Design the outer body and latch of a field-fitted RJ45 plug, 500,000 a year, flame class V-0. Datum: nose face (x back), contact face (z up), centre plane; mm.

Jack: nose 11.68×6.60×13.55, stop at x 1.0; latch 6.1 wide to shoulders at x 6.89, then 3.25; catch edge z 8.4. Holds 50 N, frees by thumb.

Board, z 1.65–2.65: 9.1 wide from x 0.8, 11.5 from 15.4, 9.4 from 28.5 to 33.4. Eight 0.35 contacts, pitch 1.02, enter from below at x 0.45–4.15.

Insert from the rear, 11.6 wide: barbs end at x 13.45 (z 2.65–5.5) and 30.75 (z 1.65–3.85); front corners (x 15.4–18.4, y 4.45–5.8, top z 4.35) are held down against 82 N.

Lid: pivots at x 16.2, z 9.3, toe radius 3.4; two catches a side, 2.2 long, 0.6 proud of sides 11.6 apart, at x 24.4 and 28.6, tops z 8.35. Lid and insert have rear plates from x 35.9.

Least moulded wall 1.0.

The latch decides the material: V-0 polycarbonate, injection moulded, with a long core from the rear and a slide on each side for the windows.

The latch leaf is 1.1 mm thick and free for about 6.0 mm. Its shoulders stand at z 9.0, so they must drop 0.6 mm to clear the catch: 1.5 x 1.1 x 0.6 / 6.0² = 2.75 % strain as the jack presses on them. Polycarbonate springs back from that, but it is over the 2.4 % or so advised for repeated flexing, so repeated plugging needs testing. The channel that frees the leaf gets shallower toward the front, to leave the post a neck of about 1.4 mm. A 50 N pull still stresses that neck past yield by simple sums, so it needs testing.

Contact slots 0.56 mm wide leave ribs of 0.46 mm, too thin to mould here. They are sawn with an 8 mm cutter and deburred.

Ahead of the board the moulded front wall is only 0.7 mm thick, 0.3 mm under the least wall. This part can't cure that alone: the brief starts the board at x 0.8, so even a groove without clearance would leave no more than 0.8 mm. Before the mould is made, the board's front end must move back to x 1.1, its groove to x 1.05, and the edge of the lip over it from x 1.3 to 1.6, so that the lip still covers 0.5 mm of the board. Each contact is pressed into the board by two tails, and ahead of the front one it seats on the board only as far back as x 1.1. That tail, the notch ahead of it and its hole must therefore move back 0.3 mm too, which keeps the seat and the board's edge ahead of the hole as they are. Brief, board, contacts and housing have to change together, so the lead engineer is asked to decide on it. Until then the model below keeps to the brief's board, which starts at x 0.8, and its front wall misses the need.

The rear walls are 1.1 to 1.2 mm thick and open at the top, so they spread for the lid's catches. Two inward hooks at z 4.5 hold the insert down.

The part in FreeCAD (millimetres):

```python
"""Housing."""

import FreeCAD as App
import Part
from FreeCAD import Vector
from math import cos, pi, radians, sin, tan

DRAFT = 0.6  # degrees
SLOPE = tan(radians(DRAFT))
WALL, GAP, PLAY, ROUND = 1.2, 0.1, 0.2, 0.4
NOSE_W, NOSE_H, NOSE_L = 11.68, 6.6, 13.55
STOP_X, STOP_Z = 1.0, 5.3  # the step either side of the latch's post, which meets the jack's stop
PITCH = 1.02
SLOT_W = 0.56
SLOT_DEPTH = 1.65
SAW_D = 8
SAW_PATH = [(0.3 - SAW_D / 2, 1.4), (0.3 - SAW_D / 2, SLOT_DEPTH - SAW_D / 2), (4.2, SLOT_DEPTH - SAW_D / 2)]  # down the front face, and along the nose
PIN_Y = [(3.5 - k) * PITCH for k in range(8)]  # contacts 1 to 8
LATCH_W, STEM_W, PAD_W, FLARE_Z = 6.1, 3.25, 7.0, (13.2, 14.6)
TIP_X, ROOT_X = -1.05, 2.55
SHOULDER_X = STOP_X + 5.89
SHOULDER_TOP, SHOULDER_L = 9.0, 0.6
LEAF_TOP, LEAF_T = 7.9, 1.1
LEAF_R, STEM_R = 6, 2  # blends on the leaf's stretched face, at its root and before the stem
ROOT, HEEL, ELBOW, KNEE = (ROOT_X, LEAF_TOP - LEAF_T), (SHOULDER_X, 8.0), (12.0, 11.2), (13.0, 15.7)
UNDERSIDE = [(ROOT_X, STOP_Z), ROOT, HEEL]
LEAF = [(TIP_X, STOP_Z), *UNDERSIDE, (SHOULDER_X, SHOULDER_TOP), (SHOULDER_X - SHOULDER_L, SHOULDER_TOP), (ROOT_X, LEAF_TOP), (TIP_X, LEAF_TOP)]
RELIEF_X, RELIEF_D = 0.9, 1.0  # round-ended channel in the nose's roof, which frees the leaf as far as its post
RELIEF_TIP = 0.5
PAD = [(14.0, 14.9), (16.5, 16.3), (16.5, 17.3), (15.7, 17.4), (15.3, 16.95), (14.6, 16.9), (14.2, 16.35), KNEE]
STEM = [(5.1, 8.55), HEEL, (13.0, 10.3), *PAD, ELBOW, (6.0, 9.55)]
BODY_W, BOTTOM, BODY_END, WALL_TOP = 14.15, -1.0, 35.75, 11.8
CHANNEL_X, CHANNEL_W = 15.3, 11.8
WALL_CURVE = [(15.2, NOSE_H), (16.0, 9.3), (17.5, 10.55), (19.4, 11.4), (22.0, WALL_TOP)]
NOTCH_X, NOTCH_Z = (23.0, 30.1), 10.4
CATCH_X, WINDOW_L, WINDOW_Z = (24.4, 28.6), 2.8, (6.4, 8.55)
NOSE_WINDOW_X, NOSE_WINDOW_Z = (11.5, NOSE_L), (2.6, 5.6)
REAR_WINDOW_X, REAR_WINDOW_Z = (28.75, 30.85), (1.65, 4.0)
CRESCENTS = [(5.5, 4.6, 1.45), (3.1, 1.6, 1.1)]  # outer length, inner length, half width
GROOVE_W, RAIL_W, TROUGH_Z = 9.3, 8.2, 0.6  # board groove, the rails over it, and the trough under the board
FLOOR_X, FLOOR_Z = 4.6, 1.25  # the floor steps down behind the blades, so that the slots end bluntly
HOOK_X, HOOK_Y, HOOK_Z = (CHANNEL_X - 0.05, 18.3), 4.85, (4.5, 5.9)  # hooks that hold the insert down under the lid's pivot
BOARD_Z, BOARD_T = SLOT_DEPTH, 1.0
BOARD_TOP = BOARD_Z + BOARD_T
BOARD_X = (0.8, 15.4, 28.5, 33.4)
HINGE_X = 16.2
HINGE_Z = 9.3
END_X = 41.7
AXIS_Z = 7.9
BORE = 8.7
NECK = BORE + 2 * WALL
CAP_TOP = AXIS_Z + NECK / 2
TOE_R = 3.4  # the lid's toes run in a seat of the housing, which keeps the lid on its pivot
QUADRANTS = [(1, 1), (-1, 1), (-1, -1), (1, -1)]


def span(ends):
    """Middle and length of a range; a single number is a width about the middle plane."""
    return (sum(ends) / 2, abs(ends[1] - ends[0])) if isinstance(ends, tuple) else (0, ends)


def block(x, y, z, draft=0):
    """Extrudes a rectangle from z[0] to z[1], narrowing by the draft."""
    (cx, length), (cy, width) = span(x), span(y)
    if not draft:
        return Part.makeBox(length, width, z[1] - z[0], Vector(cx - length / 2, cy - width / 2, z[0]))
    shrink = 2 * span(z)[1] * tan(radians(draft))
    sections = []
    for level, less in (z[0], 0), (z[1], shrink):
        points = [Vector(cx + i * (length - less) / 2, cy + j * (width - less) / 2, level) for i, j in QUADRANTS]
        sections.append(Part.makePolygon(points + points[:1]))
    return Part.makeLoft(sections, True)


def prism(points, width):
    """Extrudes a side view about the middle plane."""
    outline = [Vector(x, width / 2, z) for x, z in points]
    return Part.Face(Part.makePolygon(outline + outline[:1])).extrude(Vector(0, -width, 0))


def corner(shape, x, z):
    """Finds the crosswise edge at a point of the side view."""
    return min(shape.Edges, key=lambda e: (e.CenterOfMass - Vector(x, 0, z)).Length)


def mirrored(shape):
    """The same shape on the other side of the middle plane."""
    return shape.mirror(Vector(0, 0, 0), Vector(0, 1, 0))


def room(x, width, z, r=0):
    """One step of the housing's inside, from x to the rear. Its sizes hold at the nose's face and grow by the draft."""
    cz, height = span(z)
    sections = []
    for end in (BODY_END, x):
        grow = SLOPE * end
        radius = r + grow if r else 0
        half_w, half_h = width / 2 + grow - radius, height / 2 + grow - radius
        centres = [Vector(end, i * half_w, cz + j * half_h) for i, j in QUADRANTS]
        if not r:
            sections.append(Part.makePolygon(centres + centres[:1]))
            continue
        arcs = [
            [c + Vector(0, radius * cos(a * pi / 2), radius * sin(a * pi / 2)) for a in (k, k + 0.5, k + 1)]
            for k, c in enumerate(centres)
        ]
        edges = []
        for k in range(4):
            edges.append(Part.Arc(*arcs[k]).toShape())
            edges.append(Part.LineSegment(arcs[k][2], arcs[(k + 1) % 4][0]).toShape())
        sections.append(Part.Wire(edges))
    return Part.makeLoft(sections, True)


def rooms():
    """The inside of the nose, the channel under the latch, and the trough under the board."""
    return (
        room(BOARD_X[0] - 0.05, GROOVE_W, (BOARD_Z - 0.15, BOARD_TOP))  # the jack's springs press the board to this groove's roof
        .fuse(room(WALL + GAP, RAIL_W, (BOARD_Z, STOP_Z - WALL)))
        .fuse(room(FLOOR_X, RAIL_W, (FLOOR_Z, BOARD_TOP)))
        .fuse(room(ROOT_X, LATCH_W + 2 * PLAY, (ROOT[1] - RELIEF_D, NOSE_H + GAP)))
        .fuse(room(NOSE_WINDOW_X[0], GROOVE_W, (BOARD_Z, NOSE_H + GAP)))
        .fuse(room(NOSE_L + WALL, GROOVE_W, (TROUGH_Z, BOARD_TOP + 1), ROUND))
        .removeSplitter()
    )


def relief():
    """The channel's front end, under the latch's leaf."""
    side = [ROOT, (RELIEF_X, ROOT[1]), (RELIEF_X, ROOT[1] - RELIEF_TIP), (ROOT_X, ROOT[1] - RELIEF_D)]
    end = prism(side, LATCH_W + 2 * PLAY)
    return end.makeFillet(RELIEF_TIP / 2, [corner(end, *point) for point in side[1:3]])


def channel():
    """The room between the housing's walls, above the board's ledges, with the seat for the lid's toes."""
    inside = block((CHANNEL_X, END_X), CHANNEL_W, (BOARD_Z, CAP_TOP), -DRAFT)
    for y in (HOOK_Y, BODY_W), (-BODY_W, -HOOK_Y):
        inside = inside.cut(block(HOOK_X, y, HOOK_Z))
    seat_r = TOE_R + GAP
    seat = Part.makeCylinder(seat_r, CHANNEL_W, Vector(HINGE_X, -CHANNEL_W / 2, HINGE_Z), Vector(0, 1, 0))
    return inside.fuse(seat)


def hook_windows():
    """A window in the floor under each hook, through which the mould forms it."""
    window = block(HOOK_X, (GROOVE_W / 2 - GAP, (CHANNEL_W + GAP) / 2), (HOOK_Z[0], BOTTOM), -DRAFT)
    return window.fuse(mirrored(window))


def housing_shot():
    """The housing as it leaves the mould."""
    wall = Part.BSplineCurve()
    wall.interpolate(
        Points=[Vector(x, BODY_W / 2, z) for x, z in WALL_CURVE],
        InitialTangent=Vector(0.1, 0, 1),
        FinalTangent=Vector(1, 0, 0),
    )
    outline = [WALL_CURVE[-1], (NOTCH_X[0] - 0.4, WALL_TOP), (NOTCH_X[0], NOTCH_Z), (NOTCH_X[1], NOTCH_Z), (NOTCH_X[1] + 0.4, WALL_TOP),
               (BODY_END, WALL_TOP), (BODY_END, BOTTOM), (CHANNEL_X, BOTTOM), (NOSE_L, BOTTOM + 0.5), (NOSE_L, NOSE_H), WALL_CURVE[0]]
    outline = Part.makePolygon([Vector(x, BODY_W / 2, z) for x, z in outline])
    body = Part.Face(Part.Wire([wall.toShape(), *outline.Edges])).extrude(Vector(0, -BODY_W, 0))
    body = body.makeFillet(0.6, [corner(body, BODY_END, WALL_TOP)])  # the lid's rear plate swings past this corner
    body = body.makeChamfer(0.4, [e for e in body.Edges if e.CenterOfMass.z < BOTTOM + 0.4 and abs(e.CenterOfMass.y) > 1])

    # with the front stop, a step in its corner
    nose = prism([(SLOPE * STOP_Z, 0), (NOSE_L, 0), (NOSE_L, NOSE_H), (STOP_X, NOSE_H), (STOP_X, STOP_Z), (0, STOP_Z)], NOSE_W)
    nose = nose.makeFillet(0.55, [corner(nose, SLOPE * STOP_Z, 0), corner(nose, STOP_X, NOSE_H)])
    nose = nose.makeFillet(0.3, [e for e in nose.Edges if abs(e.CenterOfMass.y) > 1 and e.CenterOfMass.x < NOSE_L - 1])
    housing = body.fuse(nose).removeSplitter().cut(rooms()).cut(channel()).cut(hook_windows())

    leaf = prism(LEAF, LATCH_W)  # latch, as far as its shoulders
    for point, r in (
        ((TIP_X, LEAF_TOP), 0.35),
        ((SHOULDER_X - SHOULDER_L, SHOULDER_TOP), 2.5),
        ((ROOT_X, LEAF_TOP), LEAF_R),
    ):
        leaf = leaf.makeFillet(r, [corner(leaf, *point)])

    stem = prism(STEM, PAD_W)  # stem and ridged thumb pad
    stem = stem.makeFillet(0.8, [corner(stem, *point) for point in (STEM[2], PAD[0], ELBOW)])
    stem = stem.makeFillet(0.4, [corner(stem, *point) for point in PAD[1:]])
    flank = [(STEM_W / 2, NOSE_H), (PAD_W / 2, NOSE_H), (PAD_W / 2, FLARE_Z[1]), (STEM_W / 2, FLARE_Z[0]), (STEM_W / 2, NOSE_H)]
    flank = Part.Face(Part.makePolygon([Vector(0, y, z) for y, z in flank])).extrude(Vector(HINGE_X, 0, 0))
    stem = stem.cut(flank).cut(mirrored(flank))
    latch = leaf.fuse(stem).removeSplitter()
    latch = latch.makeFillet(STEM_R, [corner(latch, *STEM[0])])
    housing = housing.fuse(latch).removeSplitter().cut(relief())

    for y in (RAIL_W / 2, BODY_W), (-BODY_W, -RAIL_W / 2):  # windows
        housing = housing.cut(block(NOSE_WINDOW_X, y, NOSE_WINDOW_Z))
        housing = housing.cut(block(REAR_WINDOW_X, y, REAR_WINDOW_Z))
        for x in CATCH_X:
            housing = housing.cut(block((x - WINDOW_L / 2, x + WINDOW_L / 2), y, WINDOW_Z))
    centre = Vector(NOSE_WINDOW_X[0], -NOSE_W / 2, span(NOSE_WINDOW_Z)[0])
    front = block((NOSE_WINDOW_X[0] - NOSE_L, NOSE_WINDOW_X[0]), NOSE_W + 2 * WALL, (0, NOSE_H))
    for outer, inner, half in CRESCENTS:  # crescent reliefs on the nose
        ovals = []
        for length, height in (outer, half), (inner, half - 0.15):
            oval = Part.Ellipse(centre + Vector(length, 0, 0), centre + Vector(0, 0, height), centre)
            ovals.append(Part.Face(Part.Wire([oval.toShape()])).extrude(Vector(0, GAP, 0)))
        crescent = ovals[0].cut(ovals[1]).common(front)
        housing = housing.cut(crescent).cut(mirrored(crescent))
    return housing


# blade slots, which run on up the front face
(saw_front, saw_top), (_, saw_low), (saw_rear, _) = SAW_PATH
saw_r = SAW_D / 2
saw_end = Part.Arc(
    Vector(saw_rear, -SLOT_W / 2, saw_low + saw_r),
    Vector(saw_rear + saw_r, -SLOT_W / 2, saw_low),
    Vector(saw_rear, -SLOT_W / 2, saw_low - saw_r),
)
saw_sides = Part.makePolygon([
    Vector(saw_rear, -SLOT_W / 2, saw_low - saw_r),
    Vector(saw_front, -SLOT_W / 2, saw_low - saw_r),
    Vector(saw_front, -SLOT_W / 2, saw_low + saw_r),
    Vector(saw_rear, -SLOT_W / 2, saw_low + saw_r),
])
blade = Part.Face(Part.Wire([saw_end.toShape(), *saw_sides.Edges])).extrude(Vector(0, SLOT_W, 0))
blade = blade.fuse(Part.makeCylinder(saw_r, SLOT_W, Vector(saw_front, -SLOT_W / 2, saw_top), Vector(0, 1, 0)))

result = housing_shot()
for y in PIN_Y:
    result = result.cut(blade.translated(Vector(0, y, 0)))
result = result.removeSplitter()
Part.show(result)
```
